- The rear half of an outdoor vehicle's deck, hosed down in use. It lifts off for service and carries the antennas.
- Datum: distances back from the seam with the front lid; Y from the centre plane.
- Frame below: outer faces at Y ±212.8 and 546.2 back. A foam seal on it is squeezed to 5 mm and pushes with about 50 kPa.
- Body walls: outer faces at Y ±215, top edges 22 mm below the lid's top.
- Front lid: leave a gap of 1 mm, centred on the seam.
- M5 lid screws: 67 and 497 back, Y ±200.3.
- SMA sockets (6.35 thread): 494, ±150; 473, -105; 479, 24; 512, 0.
- M8 antenna posts: 346, ±144. Each antenna weighs 0.4 kg and tops out 170 mm up.
- M12 cable glands: 334, ±69.
- Two stiffening ribs are welded underneath.
- Quantity: 20 a year.

This is a flat cover with many holes and a drip edge, so I laser-cut it from 2 mm 5052-H32 and fold it. That alloy bends at a 2 mm inner radius without cracking, and takes the ribs' welds.

Three edges get a 20 mm lip: both sides and the tail. The lips pass the frame with 3 mm to spare, so a welded frame that is slightly off still fits. They end 2 mm above the walls' top edges, clear of the weld there. The seam edge stays flat, since it meets the other lid. The corners are left open, which saves welding and dressing.

The M5 screws get 6.5 mm holes, for the same reason as the gap at the lips. Socket and gland holes are only a few tenths over their threads, so that the seals under their flanges stay centred.

CAD program (OpenSCAD, mm):

```openscad
// Rear lid. X is forward, Y left, Z up; the seam with the front lid is at X = 28, the centre plane at Y = 0 and the lid's top at Z = 0.

$fn = 96;
eps = 0.01;

CLEAR_5 = 5.5;
CLEAR_8 = 9;
GLAND_D = 12;
PANEL_PLAY = 0.4;
SIDES = [-1, 1];  // right, left
SKIN = 2;
SKIN_BEND = 2;
HALF = 215;
TAIL_X = -575;
KNEE_Z = 552;
RIM_Z = 628;
TAIL_SLOPE = 36;
DECK_TAIL_X = TAIL_X + (RIM_Z - KNEE_Z) * tan(TAIL_SLOPE);
// the lips clear the welded frame by 3 and its seam by 2
LID_LIP = 20;
LID_PROUD = 3;
LID_SPLIT_X = 28;
LID_GAP = 1;
LID_SCREW_X = [-469, -39];
TUBE = 25;
RAIL_INSET = SKIN + 0.2 + TUBE / 2;
RAIL_Y = HALF - RAIL_INSET;
RAIL_TAIL_X = DECK_TAIL_X + SKIN * cos(TAIL_SLOPE);
WHIP_X = -466;
WHIP_Y = 150;
GNSS_X = -318;
GNSS_Y = 144;
GLAND_X = -306;
GLAND_Y = 69;
SPARE_SOCKETS = [[-445, -105], [-451, 24], [-484, 0]];

LID_SCREWS = [for (x = LID_SCREW_X, side = SIDES) [x, side * RAIL_Y]];
LID_BEND = SKIN + SKIN_BEND;
SMA_SOCKETS = concat([for (side = SIDES) [WHIP_X, side * WHIP_Y]], SPARE_SOCKETS);

// The outline from above, that far inside the skin.
function hull_plan(inset, tail_x, nose_x) =
    let (y = HALF - inset)
    [[tail_x, -y], [nose_x, -y], [nose_x, y], [tail_x, y]];

plan = hull_plan(LID_BEND - LID_PROUD, RAIL_TAIL_X - SKIN - LID_PROUD + LID_BEND, LID_SPLIT_X - LID_GAP / 2);

module holes(spots, d) {
    for (spot = spots)
        translate([spot[0], spot[1], -SKIN - eps])
            cylinder(d = d, h = SKIN + 2 * eps);
}

// The section of a lip, bent down from the flat top
module lip_section() {
    steps = 24;
    polygon(concat(
        [[SKIN_BEND, -LID_LIP], [LID_BEND, -LID_LIP]],
        [for (i = [0:steps]) let (a = 90 * i / steps)
            [LID_BEND * cos(a), LID_BEND * sin(a) - LID_BEND]],
        [[-1, 0], [-1, -SKIN]],
        [for (i = [steps:-1:0]) let (a = 90 * i / steps)
            [SKIN_BEND * cos(a), SKIN_BEND * sin(a) - LID_BEND]]
    ));
}

// A lip folded down from each of those edges of a lid's flat top; the corners stay open
module lid_lips(plan, edges) {
    for (k = edges) {
        a = plan[k];
        b = plan[(k + 1) % len(plan)];
        way = b - a;
        translate([b[0], b[1], 0])
            rotate([90, 0, atan2(-way[0], way[1])])
                linear_extrude(norm(way))
                    lip_section();
    }
}

difference() {
    union() {
        translate([0, 0, -SKIN])
            linear_extrude(SKIN)
                polygon(plan);
        lid_lips(plan, [0, 2, 3]);
    }
    holes(LID_SCREWS, CLEAR_5 + 1);
    holes(SMA_SOCKETS, 6.6);
    holes([for (side = SIDES) [GNSS_X, side * GNSS_Y]], CLEAR_8);
    holes([for (side = SIDES) [GLAND_X, side * GLAND_Y]], GLAND_D + PANEL_PLAY);
}
```
